- A leg lever on a home gym comes to rest against this piece, which stands on the machine's front leg.
- The leg is a 50 mm round steel tube. The post's axis is level and meets the leg's axis, which leans 7° from upright.
- Datum: the point where the two axes meet. The post's free end is 87.8 mm forward of it. A 3 mm steel disc with a 4.5 mm vent hole closes that end, and a 3 mm rubber cap is moulded to suit and pushed over it.
- Load: 3,100 N straight back along the post, held whenever another station is used at full load.
- Stiffness matters: 1 mm of give here lets out 2.4 mm of cable.
- 20,000 a year, indoors.

Because any give turns into slack cable, the post is steel for its whole length and leaves only the cap to soften the knock.

I use 42 × 2 mm S235 tube. Its section is 251 mm², so 3,100 N gives just 12 MPa. Stress alone would allow a much thinner post, but that would press on a small patch of the leg's front wall. At 42 mm the post reaches well round the 50 mm leg and hands its load to the flanks.

The rear end is coped to a 50 mm cylinder tilted by 7°, so it sits on the leaning leg all round and can be welded without filling gaps. The blank is sawn 77.8 mm long, enough for the cope's longest points. The front end stays square for the disc. The post is welded in place and painted with the leg.

The part in FreeCAD (millimetres):

```python
"""Bumper post. The leg lever's rest, which anchors the lever's cable: steel up to a thin rubber cap.

The origin is the middle of the free end. Z runs back to the leg, whose axis it meets at BUMPER_REACH, and X points up.
"""

import math

import FreeCAD as App
import Part
from FreeCAD import Vector

SQUARE = (50, 50, 2)
ROUND = (50, 2)
BUMPER_POST = (42, 2)
HALF = SQUARE[0] / 2
PLATE = 3
LEAN = math.radians(7)  # the front leg leans forward by this angle
CAP_WALL = 3
EAR_Z = 558
EAR_REACH = 101
BUMPER_AT = 406
BUMPER_REACH = (
    EAR_REACH * math.cos(LEAN) + (EAR_Z - BUMPER_AT) * math.sin(LEAN) - HALF - CAP_WALL - PLATE
)  # from the leg's axis to the post's end
BUMPER_LENGTH = BUMPER_REACH - 10

diameter, wall = BUMPER_POST
tube = Part.makeCylinder(diameter / 2, BUMPER_LENGTH).cut(
    Part.makeCylinder(diameter / 2 - wall, BUMPER_LENGTH)
)

# The cope: the leg's outside, cut from the tube's rear end
way = Vector(math.cos(LEAN), 0, -math.sin(LEAN))
hole = Part.makeCylinder(ROUND[0] / 2, 2 * 31, Vector(0, 0, BUMPER_REACH) - way * 31, way)

result = tube.cut(hole)
Part.show(result)
```
